Design the support for the safety scanner in the nose of a driverless truck. The scanner weighs 1.2 kg, is 102 mm wide and 105 deep, and hangs through a notch in a 12 mm steel deck. Its flat back stands 3 mm ahead of the notch's rear edge and has four M5 threads, 70 mm apart across and 28 in height, the lower pair 36 mm above the deck. In the deck are two M8 threads, 60 mm apart and 41 mm behind the scanner's back. The scanner must come out upward for cleaning and go back to the same level. It has to bear the knocks of travel, say five times its weight. 120 a year.

The two faces to join stand at right angles, so one folded strip does it: an upright leg behind the scanner, 76 mm high, and a foot on the deck, 59 mm long.

At five times its weight the scanner pulls with 59 N about 55 mm ahead of the leg. That is 3.2 N m, or about 13 MPa in a strip 96 mm wide and 4 thick. The thickness is there for stiffness, as a scanner that nods would see the floor. The strip is narrower than the scanner, so both lift out together once the two M8 screws are undone.

It is laser-cut from S235 and folded once, with 5 mm inside radius. The holes are plain, 5.5 and 9 mm, since the threads are in the neighbours. The M8 holes lie 37 mm behind the upright leg, far enough for a key from above.

The part in build123d (millimetres):

```python
"""Scanner bracket, drawn where it stands in the truck: x runs across, y toward the rear, z up from the floor.

The scanner's back lies at y = 141 and the deck's top at z = 152.
"""

from build123d import *

def corners(width, height, about=(0, 0)):
    return [(about[0] + i * width / 2, about[1] + j * height / 2) for i in SIDES for j in SIDES]


def pair(x, y):
    return [(-x, y), (x, y)]


SIDES = (-1, 1)
CLEAR = {3: 3.4, 4: 4.5, 5: 5.5, 6: 6.6, 8: 9, 10: 11, 12: 13.5, 16: 17.5}
DECK_Z = 140
DECK_T = 12
BRACKET_T = 4
BRACKET_R = 5
SCANNER_BACK, SCANNER_SCREWS, SCANNER_FEET = 141, corners(70, 28, (0, 202)), pair(30, 182)


def across(y):
    """The plane of a plate that stands across the truck and grows toward the nose."""
    return Plane.XZ.offset(-y)


def boss(d, start, end, points=((0, 0),), on=Plane.XY, mode=Mode.ADD):
    with Locations(*(on.location * Pos(x, y, (start + end) / 2) for x, y in points)):
        Cylinder(d / 2, abs(end - start), mode=mode)


def bore(d, start, end, points=((0, 0),), on=Plane.XY):
    boss(d, start, end, points, on, Mode.SUBTRACT)


def folded(points, t, radius):
    """The section of a sheet whose outer face runs anticlockwise through the points, with this outer radius."""
    ways = [(Vector(b) - Vector(a)).normalized() for a, b in zip(points, points[1:])]
    inward = [Vector(-w.Y, w.X) for w in (ways[0], *ways, ways[-1])]
    inner = [Vector(p) + (a + b) * (t / (1 + a.dot(b))) for p, a, b in zip(points, inward, inward[1:])]
    with BuildSketch(mode=Mode.PRIVATE) as sketch:
        with BuildLine():
            FilletPolyline(*points, radius=radius)
            FilletPolyline(*inner, radius=radius - t)
            Line(points[0], inner[0])
            Line(points[-1], inner[-1])
        make_face()
    return sketch.sketch


foot = DECK_Z + DECK_T
with BuildPart() as part:
    extrude(Plane.YZ * folded([(SCANNER_BACK, 228), (SCANNER_BACK, foot), (200, foot)], BRACKET_T, BRACKET_R + BRACKET_T), 48, both=True)
    bore(CLEAR[5], 0, -BRACKET_T, SCANNER_SCREWS, across(SCANNER_BACK))
    bore(CLEAR[8], foot, foot + BRACKET_T, SCANNER_FEET)

result = part.part
```
